A gripper's beam has to sit centred on a robot's tool face, and this small piece does the centring; 400 are needed a year. The tool face has a 40 H7 recess with 6.5 mm free above the screw heads in its floor. The beam has a matching 40 mm recess, 5 mm deep. Four screws and a separate pin hold the beam and set its angle, so only light side loads remain while the beam is being fitted.

Both sides offer a recess, so the centring piece is loose: a ring that enters each of them. It is 11 mm long, with 5 mm in the beam and 6 mm in the tool face. That leaves 0.5 mm above the screw heads, so the two faces close fully.

The outside is 39.98 mm, 0.02 mm under the recess, for a fit that goes together by hand. Both ends are chamfered 0.5 mm to find the bores.

With so little load, 6061 is enough. The ring is turned from tube with a 30 mm bore, which leaves a 5 mm wall.

The part in CadQuery (millimetres):

```python
"""Tool spigot."""

import cadquery as cq

FIT = 0.02  # a pilot is this much under its H7 bore, which is bored, or over 100 milled and gauged

TOOL_PILOT_D = 40

result = (
    cq.Workplane("XY", origin=(0, 0, -6))
    .circle((TOOL_PILOT_D - FIT) / 2)
    .circle(30 / 2)
    .extrude(11)
    .faces("<Z or >Z")
    .edges()
    .chamfer(0.5)
)
```
